One piece holds both drive motors of a toy boat in line with their shafts; 60,000 a year. The datum is midway between the motor axes, at the motors' front faces; x across, y forward, z up, in mm.
- Motor axes at x ±28, parallel, rising 6° forward. Each motor lies ahead of its face, 14.8 in radius with its cooling clip, whose fins stand 26 above the axis.
- Each face has a boss 10 across and 2 high, and two M2.5 threads 8 to either side.
- A coupling 9 across turns 5.5 behind each face. The motor screws' heads are 5 across and 2.1 high.
- The hull offers bosses at x ±49.5, y 7 and 20, top z 0, for 2.9 mm tapping screws. Between them, at y 13.5, stands a peg 2.4 across and 2.1 high.
- In a crash each motor pulls forward with 55 N. Stalled, it twists with 62 mN m.
- The motors may warm by 54 K. Damp air.

A plate across the boat takes both motors, tilted by 6° to lie square to the shafts. Its 3 mm plus a 2.1 mm screw head leaves 0.4 mm before the coupling, and the heads lie 1 mm outside the coupling anyway. In a crash it bends between its ends. The screws bring in half of each pull 8 mm to either side of the axis, so beside the 10 mm hole 55 N x 17 mm less 27.5 N x 8 mm, over about 16 mm³, gives some 45 MPa. ABS stands about 40 MPa, so it would break, and would soften beside a hot motor. Nylon with 30 per cent glass stands about 110 MPa when damp, but only some 75 MPa when damp and at 74 °C beside a warm motor. A plate of 2.5 mm would bear 65 MPa, which leaves too little in hand; hence the 3 mm, through which the 5 mm motor screws still reach 2 mm into their threads.

Cheeks 2 mm thick join the plate to two feet that run forward beside the motors and clear their clips by about 1 mm. One foot has a round hole for its peg and the other a slot, so moulding shrinkage across the 99 mm between them does no harm.

The plate's holes widen toward the back, which lets a level slide leave the tilted plate. They are closest at the motor's face, where they locate its boss.

The part in CadQuery (millimetres):

```python
"""Motor mount."""

import math
import cadquery as cq

SHAFT_X = 28
SHAFT_TILT = 6
MOTOR_BOSS_D = 10
MOTOR_SCREW_X = 8
MOTOR_SCREW_D = 2.5
SMALL, LARGE = 2.2, 2.9  # tapping screws ST2.2 and ST2.9
CLEAR = {SMALL: 2.5, LARGE: 3.2}
DRAFT = 1
MOUNT_T, MOUNT_HALF, MOUNT_TOP, MOUNT_LOBE = 3, 46, 13, 8
FOOT_X, FOOT_SCREWS, FOOT_W, FOOT_L, FOOT_T = 49.5, (7, 20), 11, 25, 2.2
PEG_Y = sum(FOOT_SCREWS) / 2
PEG_HOLE = 2.55
PEG_SLOT = 3.1
SIDES = (-1, 1)


def slope(degrees):
    return math.tan(math.radians(degrees))


MOTOR_FACE = cq.Plane(cq.Location((0, 0, 0), (90 + SHAFT_TILT, 0, 0)))

# feet
mount = (
    cq.Workplane("XY")
    .pushPoints([(s * FOOT_X, (FOOT_L - 1) / 2) for s in SIDES])
    .rect(FOOT_W, FOOT_L + 1)
    .extrude(FOOT_T)
)

for side in SIDES:
    # cheek between plate and foot
    cheek = (
        cq.Workplane("XZ")
        .workplane(offset=2)
        .polyline([(side * x, z) for x, z in ((MOUNT_HALF - 2, 1), (MOUNT_HALF, 1), (MOUNT_HALF - 0.2, MOUNT_TOP), (MOUNT_HALF - 1.8, MOUNT_TOP))])
        .close()
        .extrude(-FOOT_L - 2)
    )
    mount = mount.union(cheek)

mount = mount.cut(
    cq.Workplane("YZ")
    .polyline([(1, MOUNT_TOP), (FOOT_L, FOOT_T), (FOOT_L + 1, FOOT_T), (FOOT_L + 1, MOUNT_TOP)])
    .close()
    .extrude(MOUNT_HALF + 1, both=True)
)
mount = mount.cut(cq.Workplane(MOTOR_FACE).rect(4 * FOOT_X, 4 * FOOT_X).extrude(FOOT_L))

plate = (
    cq.Workplane(MOTOR_FACE)
    .polyline([(-MOUNT_HALF, 0), (MOUNT_HALF, 0), (MOUNT_HALF - 0.25, MOUNT_TOP), (-MOUNT_HALF + 0.25, MOUNT_TOP)])
    .close()
    .extrude(MOUNT_T)
)
lobe = cq.Workplane(MOTOR_FACE).slot2D(2 * MOUNT_HALF - 6, 2 * MOUNT_LOBE).extrude(MOUNT_T)
mount = mount.union(plate.union(lobe))

flare = MOUNT_T * slope(SHAFT_TILT + DRAFT)  # lets a level slide out of the tilted plate
for x, d in ((0, MOTOR_BOSS_D + 0.1), (-MOTOR_SCREW_X, MOTOR_SCREW_D + 0.2), (MOTOR_SCREW_X, MOTOR_SCREW_D + 0.2)):
    cone = cq.Solid.makeCone(d / 2, d / 2 + flare, MOUNT_T)
    mount = mount.cut(
        cq.Workplane(MOTOR_FACE)
        .pushPoints([(s * SHAFT_X + x, 0) for s in SIDES])
        .eachpoint(lambda loc: cone.moved(loc), True)
    )

mount = (
    mount.cut(
        cq.Workplane("XY")
        .pushPoints([(s * FOOT_X, y) for s in SIDES for y in FOOT_SCREWS])
        .circle(CLEAR[LARGE] / 2)
        .extrude(FOOT_T)
    )
    .cut(cq.Workplane("XY").center(-FOOT_X, PEG_Y).circle(PEG_HOLE / 2).extrude(FOOT_T))
    .cut(cq.Workplane("XY").center(FOOT_X, PEG_Y).slot2D(PEG_SLOT, PEG_HOLE).extrude(FOOT_T))
)

result = mount
```
